This part leads flux from a valve's outlet port to a bought orifice jewel at the tip, where it leaves as a jet. Heights run from the port's mouth.

- Inside the port, a 60° cone narrows to Ø1.27 mm at 5.9 mm below the mouth.
- A plastic ferrule with a 1.25 mm bore grips the part and seals on it.
- A nut with a 1.35 mm bore surrounds it up to 4.7 mm above the mouth.
- Beyond the nut the part must reach at least 8 mm further and stay within Ø1.5 mm, to pass between ribbon holders. The tip may lie up to 20 mm above the mouth.
- The jewel is Ø0.8 × 0.3 mm with a 0.15 mm bore. It must stay in place and seal at 8 bar without adhesive.
- At 1 bar the jewel passes about 0.19 µl of water per millisecond; losses before it should be negligible.
- Isopropanol with weak acids; 3,000 a year, plus spares.

Drawn 316L capillary, Ø1.27 mm with a 0.5 mm bore, arrives nearly finished and resists the flux. It suits the ferrule, which is 0.02 mm tight on it, and passes the nut freely.

Cut to 20 mm, it starts where the port's cone is as narrow as the tube and reaches 9.4 mm beyond the nut. At the stated flow the bore loses only about 0.02 bar.

The tip is counterbored Ø0.8 mm for the jewel, which rests on the shoulder round the 0.5 mm bore. At 8 bar the liquid pushes it outward with at most 0.4 N. A thin rim, Ø1.0 mm outside, is swaged inward over it. The closed lip is 0.1 mm thick with a 0.6 mm mouth, so it covers 0.1 mm of the jewel's edge all round and stays clear of the jet. A chamfer from Ø1.27 to Ø1.0 mm frees the rim for the swaging tool.

CAD program (OpenSCAD, mm):

```openscad
// Nozzle tube, jewel end up; z = 0 is its inner end, 5.9 mm below the port's mouth.

$fn = 96;

NOZZLE_D = 1.27;
NOZZLE_L = 20;
NOZZLE_BORE = 0.5;
JEWEL_D = 0.8;
JEWEL_T = 0.3;
// a thin lip is swaged over the jewel
LIP_T = 0.1;
JEWEL_LIP_D = 1;
JEWEL_MOUTH = 0.6;
eps = 0.01;

// The height of the rim round a pocket: swaged in to its mouth, or upright as turned.
function lip_height(d, pocket, mouth, swaged) =
    swaged ? LIP_T : LIP_T * (d^2 - mouth^2) / (d^2 - pocket^2);

swaged = true;

lip_from = NOZZLE_L - LIP_T;
lip_to = lip_from + lip_height(JEWEL_LIP_D, JEWEL_D, JEWEL_MOUTH, swaged);
lip_bore = swaged ? JEWEL_MOUTH : JEWEL_D;
lip_chamfer = (NOZZLE_D - JEWEL_LIP_D) / 2;

difference() {
    // tube, chamfered up to the lip
    rotate_extrude()
        polygon([
            [0, 0],
            [NOZZLE_D / 2, 0],
            [NOZZLE_D / 2, lip_from - lip_chamfer],
            [JEWEL_LIP_D / 2, lip_from],
            [JEWEL_LIP_D / 2, lip_to],
            [0, lip_to]
        ]);

    // bore
    translate([0, 0, -eps])
        cylinder(d = NOZZLE_BORE, h = lip_from - JEWEL_T + 2 * eps);

    // jewel pocket
    translate([0, 0, lip_from - JEWEL_T])
        cylinder(d = JEWEL_D, h = JEWEL_T);

    // mouth of the lip
    translate([0, 0, lip_from - eps])
        cylinder(d = lip_bore, h = lip_to - lip_from + 2 * eps);
}
```
